Please draw the upper seat of a suspension spring. Heights are measured down from the underside of the frame tube that it bears on, which is 40 mm wide and, between its rounded corners, flat over 30 mm.

The coil spring is 60 mm outside, of 5.5 mm wire, and its top coil sits 5 mm down. A fixed steel tube, 20 mm outside, runs down the middle of everything. Below, on the moving arm, a plastic cup has its top, a flat ring of 28 mm bore and 42 mm outside, 85 mm down at rest. It must rise 22 mm and then be stopped by your part, not by the spring going solid. It arrives tilted by 3°.

The spring pushes with 560 N at rest; at the stop the total is 1.4 kN. It gets wet, with fertiliser in the water, and nobody will grease it. 120 a year.

One piece does two jobs: it centres the spring and it is the arm's upper stop. I turn it from acetal bar, which doesn't rust, needs no grease and meets the cup without a clang.

The flange is 62 mm across and 5 mm thick, to cover the coil. The coil overhangs the 40 mm frame tube, so the flange must carry part of it. Even with 1.4 kN on the coil, its bending stress is about 10 MPa.

The spigot is 46 mm, 1.5 mm clear of the coil's inside all round. The whole seat is 63 mm long, which leaves the 22 mm of travel above the cup. A 2 mm chamfer at the end eases the tilted contact and leads the spring on. At the stop the end face meets the cup's ring, and sees at most 1,400 / 770 = 1.8 MPa if the load spreads evenly.

The 20.5 mm bore slides over the tube. All of it is cut in one set-up and parted off.

CAD program (build123d, mm):

```python
"""Spring seat. It lies under the frame; its spigot is the arm's upper stop. Drawn upside down: z runs down from the frame tube's underside."""

from build123d import *

TUBE = 40
SILL_Z = 250
RAIL_AXLE_Z = 110
PIVOT_Z = RAIL_AXLE_Z
ROD_GAP = 22
SHELF = (72, 10)
SEAT_D, SEAT_T, SEAT_SPIGOT, SEAT_EDGE, SEAT_BORE = 62, 5, 46, 2, 20.5
CUP_Z = PIVOT_Z + SHELF[1]
CUP_L = 25
SILL_UNDER = SILL_Z - TUBE / 2
SEAT_L = SILL_UNDER - CUP_Z - CUP_L - ROD_GAP


def outline(points, plane=Plane.XY, r=0):
    """A closed polygon as a sketch, its corners rounded by r."""
    with BuildSketch(plane) as sketch:
        with BuildLine():
            Polyline(*points, close=True)
        make_face()
        if r:
            fillet(sketch.vertices(), r)
    return sketch.sketch


def turned(*points):
    """The half section through (diameter, z) points, to revolve about Z."""
    return outline([(d / 2, z) for d, z in points], Plane.XZ)


def seat_outside(length):
    return [(SEAT_D, 0), (SEAT_D, SEAT_T), (SEAT_SPIGOT, SEAT_T), (SEAT_SPIGOT, length - SEAT_EDGE), (SEAT_SPIGOT - 2 * SEAT_EDGE, length)]


with BuildPart() as seat:
    revolve(turned((SEAT_BORE, 0), *seat_outside(SEAT_L), (SEAT_BORE, SEAT_L)), Axis.Z)

result = seat.part
```
